Background: a robot reverses blind, and its switches sit on its tail wall. Something must meet a post before they do. The same piece must clamp the two ends of the hull's cloth cover.

Requirements, with x from the centreline, y from the middle axle and z from the ground:

1. The cloth's outer face is at y 220, flat from z 68 to 96. Its ends meet at z 82.
2. M3 threads lie behind the cloth at x ±88, z 75 and 89.
3. Fittings at z 82: switch, 14 mm across, at x −60; charge socket, 16.2 mm, at −31; stop button at 0; vent, 18.5 mm, at 60.
4. The stop button has a 20 mm collar and a 29 mm head from y 229 to 239.5.
5. It comes off with all fittings in place.
6. Stay inside the tyres' outline, y 248.
7. Take 160 N forwards at the rear edge.
8. Outdoors; 30 a year.

An L of 1.5 mm 5052-H32 meets both needs: an upright plate clamps the cloth, and a shelf takes the post. It is laser-cut, folded once and painted.

The shelf ends at y 246, which is 6.5 mm behind the button's head and 2 mm inside the tyres. It runs below the fittings, with its top at z 63.5, 4 mm under the button's head.

The button's head is wider than its collar, so closed holes would trap the plate. The notches are therefore open at the top, and the guard drops off downwards. They are 19 to 24 mm wide and clear every fitting.

Two screws at each side hold the lower and the upper end of the cloth, 7 mm from the joint.

The push acts 5.25 mm below the flat wall, so the bend sees 840 N mm. If only 60 mm of its 192 mm width carries that, the stress is 37 MPa, far below yield. The shelf's rear corners have a 10 mm radius.

CAD program (build123d, mm):

```python
"""Tail guard."""

from build123d import *

DECK_Z = 121
BELLY_Z = 43
TAIL_Y = 220
TAIL_Z = (DECK_Z + BELLY_Z) / 2
TAIL_HOLES = {"switch": (-60, 12.2, 20), "charge": (-31, 12.2, 19), "stop": (0, 16.2, 24), "vent": (60, 12.2, 20)}
GUARD_T, GUARD_W, GUARD_ZS, GUARD_REAR_Y, GUARD_R = 1.5, 192, (62, 95), 246, 10  # its shelf ends behind the stop button, inside the tyres' outline
GUARD_HOLES = [(s * 88, TAIL_Z + k * 7) for k in (-1, 1) for s in (-1, 1)]  # x, z: two through each end of the cloth
CLEAR = {1.6: 1.8, 2.5: 2.9, 3: 3.4, 4: 4.5, 5: 5.5}
UP = (0, 0, 1)
ASTERN = (0, 1, 0)


def bent_corner(t):
    """The section of a square bend of radius t in sheet t thick, about the origin in the first quadrant."""
    with BuildSketch() as corner:
        Circle(2 * t)
        Circle(t, mode=Mode.SUBTRACT)
        Rectangle(2 * t, 2 * t, align=(Align.MIN, Align.MIN), mode=Mode.INTERSECT)
    return corner.sketch


GUARD_BEND = (TAIL_Y + 2 * GUARD_T, GUARD_ZS[0] + 2 * GUARD_T)  # y, z of its centre


def guard_back():
    """The plate that clamps the cloth (x, z). Its notches are open at the top, so that it comes off under the stop button's head."""
    with BuildSketch() as back:
        with Locations((0, GUARD_BEND[1])):
            Rectangle(GUARD_W, GUARD_ZS[1] - GUARD_BEND[1], align=(Align.CENTER, Align.MIN))
        for x, _, notch in TAIL_HOLES.values():
            with Locations((x, GUARD_ZS[1])):
                SlotCenterToCenter(2 * (GUARD_ZS[1] - TAIL_Z), notch, rotation=90, mode=Mode.SUBTRACT)
        fillet(back.vertices().group_by(Axis.Y)[-1], 2)
        with Locations(*GUARD_HOLES):
            Circle(CLEAR[3] / 2, mode=Mode.SUBTRACT)
    return back.sketch


def guard_shelf():
    """The shelf that meets a post or a wall before the buttons do (x, y from the bend)."""
    with BuildSketch() as shelf:
        Rectangle(GUARD_W, GUARD_REAR_Y - GUARD_BEND[0], align=(Align.CENTER, Align.MIN))
        fillet(shelf.vertices().group_by(Axis.Y)[-1], GUARD_R)
    return shelf.sketch


with BuildPart() as guard:
    extrude(Plane.XZ.offset(-TAIL_Y) * guard_back(), amount=GUARD_T, dir=ASTERN)
    with BuildSketch(Plane.YZ):
        with Locations(GUARD_BEND):
            add(bent_corner(GUARD_T), rotation=180)
    extrude(amount=GUARD_W / 2, both=True)
    extrude(Pos(0, GUARD_BEND[0], GUARD_ZS[0]) * guard_shelf(), amount=GUARD_T, dir=UP)

result = guard.part
```
